Please design the pinion between a servo and the shoulder gear of a small robot arm. Distances run along the servo's axis from the outer face of its horn.

The horn is 20 across and 3 thick, with four M3 threads on a 14 mm circle and a centre screw whose head is 5.7 across and 1.65 high. The wheel has 33 teeth, module 1.5, 20°, and lies between 0 and 8, with 42 mm between centres. A 6 x 13 x 5 bearing sits from 13 to 18, in a plate that starts at 12.

The servo stalls at 3.2 N m, and its own bearing should not take the tooth load alone. With the arm folded, a tooth midway between two horn threads stands 3.9° anticlockwise of the line away from the wheel, seen from the bearing. The fitter must be able to find that position. Greased, in a dusty case. Ten a year.

The centre distance fixes the teeth: 2 × 42 / 1.5 − 33 = 23. At stall they carry 3.2 / 0.01725 = 185 N, or 185 / (8 × 1.5 × 0.33) = 47 MPa on 8 mm of face. Plastic would be at its limit. Brass C360 is not, and it turns and hobs easily.

The toothed body reaches from −1.5 to 9, a little past the wheel at both ends. In its back a 20.04 seat, 1.5 deep, centres it on the horn's rim, with a 6.4 pocket for the centre screw's head. Four 3.1 holes fit the horn's screws closely; each carries 3,200 / (4 × 7) = 114 N.

A 5.98 journal runs out to 18 through the bearing, so the pinion is held on both sides. The screw heads end at 10.65, clear of the plate. A 2 mm dot on the face points at the wheel when the arm is folded.

The model, in FreeCAD:

```python
"""Shoulder pinion. Centred on the horn's rim; its journal runs in the gear plate's bearing."""

import math
import FreeCAD as App
import Part
from FreeCAD import Vector

SLIP = 0.04  # on the diameter of a machined bearing seat
EDGE = 0.5  # chamfer and lead-in
SEAT_LEAD = 0.3  # lead-in of a shallow seat
HORN_D, HORN_CIRCLE = 20, 14
HORN_HOLES = [(HORN_CIRCLE / 2 * math.cos(math.radians(a)), HORN_CIRCLE / 2 * math.sin(math.radians(a))) for a in (45, 135, 225, 315)]
HORN_KEY_D = 6.4  # room for the horn's centre screw
HORN_SCREW_FIT = 3.1  # drilled close, so that the horn's screws drive by their shanks
BEARING_686 = (6, 13, 5)
UPPER_ANGLE = 159  # above the forward horizontal, as folded
FAR_CHEEK = (-24, -15)
MODULE, WHEEL_TEETH, PINION_TEETH, BACKLASH = 1.5, 33, 23, 0.15
GEAR_ANGLE = 129
GEAR_Z = -42
PINION_W = 9
JOURNAL_D, JOURNAL_TOP = BEARING_686[0] - SLIP / 2, FAR_CHEEK[0] - GEAR_Z  # of the pinion
HORN_SEAT_D, HORN_SEAT_L, HORN_KEY_L = HORN_D + SLIP, 1.5, 2  # in the pinion's back
TIMING_DOT_R, TIMING_DOT_D, TIMING_DOT_L = 12, 2, 1
PINION_PHASE = (180 * (PINION_TEETH + 1) + (GEAR_ANGLE - UPPER_ANGLE) * WHEEL_TEETH) % 360 / PINION_TEETH
TIMING_DOT = (TIMING_DOT_R * math.cos(math.radians(180 - PINION_PHASE)),
              TIMING_DOT_R * math.sin(math.radians(180 - PINION_PHASE)))  # toward the wheel, with the arm folded


def disc(d, z0, z1, at=(0, 0)):
    return Part.makeCylinder(d / 2, z1 - z0, Vector(*at, z0))


def gear_outline(teeth, backlash, z=0):
    """Involute teeth of 20 degrees, one of them centred on the x axis."""
    pitch = MODULE * teeth / 2
    base, tip, root = pitch * math.cos(math.radians(20)), pitch + MODULE, pitch - 1.25 * MODULE
    involute = lambda r: math.tan(math.acos(base / r)) - math.acos(base / r)
    half = lambda r: math.pi / 2 / teeth - backlash / 2 / pitch + involute(pitch) - involute(max(r, base))
    start, step = max(base, root + 0.3), 2 * math.pi / teeth
    edges = []
    for k in range(teeth):
        at = lambda r, a: Vector(r * math.cos(k * step + a), r * math.sin(k * step + a), z)
        edges += [curve.toShape() for curve in (
            Part.LineSegment(at(root, -half(root)), at(start, -half(start))),
            Part.Arc(*[at(r, -half(r)) for r in (start, pitch, tip)]),
            Part.Arc(at(tip, -half(tip)), at(tip, 0), at(tip, half(tip))),
            Part.Arc(*[at(r, half(r)) for r in (tip, pitch, start)]),
            Part.LineSegment(at(start, half(start)), at(root, half(root))),
            Part.Arc(at(root, half(root)), at(root, step / 2), at(root, step - half(root))))]
    return Part.Face(Part.Wire(edges))


pinion = gear_outline(PINION_TEETH, BACKLASH, -HORN_SEAT_L).extrude(Vector(0, 0, HORN_SEAT_L + PINION_W))
journal = disc(JOURNAL_D, PINION_W, JOURNAL_TOP)
journal = journal.makeChamfer(EDGE, [e for e in journal.Edges if e.BoundBox.ZMin > JOURNAL_TOP - 0.01])
pinion = pinion.fuse(journal)

pinion = pinion.cut(disc(HORN_SEAT_D, -HORN_SEAT_L, 0))
# A chamfer on the mouth of the horn's seat
pinion = pinion.cut(Part.makeCone(HORN_SEAT_D / 2 + SEAT_LEAD, HORN_SEAT_D / 2 - 0.1, SEAT_LEAD + 0.1, Vector(0, 0, -HORN_SEAT_L)))
pinion = pinion.cut(disc(HORN_KEY_D, 0, HORN_KEY_L))
pinion = pinion.cut(disc(TIMING_DOT_D, PINION_W - TIMING_DOT_L, PINION_W, TIMING_DOT))
for hole in HORN_HOLES:
    pinion = pinion.cut(disc(HORN_SCREW_FIT, 0, PINION_W, hole))

result = pinion.removeSplitter()
Part.show(result)
```
